- Joins a sealed motor (0.9 kg, above) and its safe-and-arm unit (0.53 kg, below) into one cartridge, lowered into a finished satellite.
- Datum: spin axis; z = 0 is the safe-and-arm unit's mounting face.
- Bulkhead: 66 mm bore from z = 0 to 6; on top, M3 threads on an 86 mm circle at 45°, and a 3 mm dowel at radius 37.5, 45°.
- Motor: diameter 78 mm; 42 mm boss on 1.5 mm washers at z = 6; M3 threads on a 34 mm circle at 45°, bolted from below; dowel hole at radius 17, 0°. Its 20 mm pilot passes down into the lower unit.
- Safe-and-arm unit: M3 screws from below on a 54 mm circle at 45°, reaching z = 5.
- Way in: a round opening of 78.3 mm, with notches on the diagonals, 10 mm wide, to 48 mm from the axis.
- Load: 15 g.
- 2 a year.

Everything has to line up on one axis and still go in from above, so the seat is a stepped disc milled from 6061-T6.

The hub is 65.95 mm across and 6 mm thick, which centres it in the bulkhead with 0.05 mm play. A 5 mm flange, 72 mm across, rests on the bulkhead. Four arms 9 mm wide carry the fixing holes out to the 86 mm circle. There an M3 cap head clears the 78 mm motor by 1.3 mm, so a long key reaches it. The arms end 47.5 mm from the axis and pass the diagonal openings.

A 60 mm pocket in the flange takes the motor's boss and washers. The pilot's 20 mm bore has a lead-in. The lower unit's screws thread straight into the hub. One dowel is pressed in for the motor; the hole for the bulkhead's dowel has 0.03 mm play.

At 15 g the cartridge pulls with about 220 N, or 55 N a screw.

CAD program (FreeCAD, mm):

```python
"""Motor seat. Joins motor and safe-and-arm unit into one cartridge, which goes in last from the upper end. Its four screws are reached past the motor."""

import math

import FreeCAD as App
import Part
from FreeCAD import Vector

CLEAR = {2: 2.2, 2.5: 2.7, 3: 3.4, 6: 6.6}
LEAD_IN = 0.5
ARMING_PCD = 54
BULKHEAD_T = 6
HUB_D, HUB_PLAY, SEAT_FLANGE_D, SEAT_FLANGE_T, SEAT_POCKET, SEAT_PCD, SEAT_ARM, SEAT_DOWEL_R = 66, 0.05, 72, 5, 60, 86, 9, 37.5
PILOT_D = 20
MOTOR_PCD = 34
DOWEL_D = 3
DOWEL_PRESS = 0.03
DOWEL_PLAY = 0.03
RING_R = 3.3


def polar(r, angle):
    a = math.radians(angle)
    return Vector(r * math.cos(a), r * math.sin(a), 0)


MOTOR_BOLTS, ARMING_SCREWS, SEAT_SCREWS = ([polar(pcd / 2, 45 + 90 * i) for i in range(4)] for pcd in (MOTOR_PCD, ARMING_PCD, SEAT_PCD))
MOTOR_DOWEL, SEAT_DOWEL = polar(MOTOR_PCD / 2, 0), polar(SEAT_DOWEL_R, 45)


def lead_in(d, z, size=LEAD_IN):
    return Part.makeCone(d / 2, d / 2 + size, size, Vector(0, 0, z - size))


def slot(length, width, z, height):
    x, r = length / 2, width / 2
    a, b, c, d = Vector(-x, -r, z), Vector(x, -r, z), Vector(x, r, z), Vector(-x, r, z)
    wire = Part.Wire([
        Part.LineSegment(a, b).toShape(),
        Part.Arc(b, Vector(x + r, 0, z), c).toShape(),
        Part.LineSegment(c, d).toShape(),
        Part.Arc(d, Vector(-x - r, 0, z), a).toShape(),
    ])
    return Part.Face(wire).extrude(Vector(0, 0, height))


def hole(r, at=Vector(0, 0, 0)):
    return Part.makeCylinder(r, BULKHEAD_T + SEAT_FLANGE_T + 2, at - Vector(0, 0, 1))


hub = Part.makeCylinder((HUB_D - HUB_PLAY) / 2, BULKHEAD_T)

flange = Part.makeCylinder(SEAT_FLANGE_D / 2, SEAT_FLANGE_T, Vector(0, 0, BULKHEAD_T))
arm = slot(SEAT_PCD, SEAT_ARM, BULKHEAD_T, SEAT_FLANGE_T)
arms = [arm.rotated(Vector(0, 0, 0), Vector(0, 0, 1), turn) for turn in (45, -45)]
flange = flange.multiFuse(arms).removeSplitter()
corners = []
for e in flange.Edges:
    c = e.CenterOfMass
    if abs(math.hypot(c.x, c.y) - SEAT_FLANGE_D / 2) < 0.01 and min(abs(c.x), abs(c.y)) > 1:
        corners.append(e)
flange = flange.makeFillet(RING_R, corners)
flange = flange.cut(Part.makeCylinder(SEAT_POCKET / 2, SEAT_FLANGE_T + 2, Vector(0, 0, BULKHEAD_T - 1)))

part = hub.fuse(flange).removeSplitter()

part = part.cut(hole(PILOT_D / 2))
part = part.cut(lead_in(PILOT_D, BULKHEAD_T))
holes = [hole(CLEAR[3] / 2, p) for p in MOTOR_BOLTS + SEAT_SCREWS]
holes += [hole(3 / 2, p) for p in ARMING_SCREWS]
holes.append(hole((DOWEL_D - DOWEL_PRESS) / 2, MOTOR_DOWEL))
holes.append(hole((DOWEL_D + DOWEL_PLAY) / 2, SEAT_DOWEL))

result = part.cut(holes).removeSplitter()
Part.show(result)
```
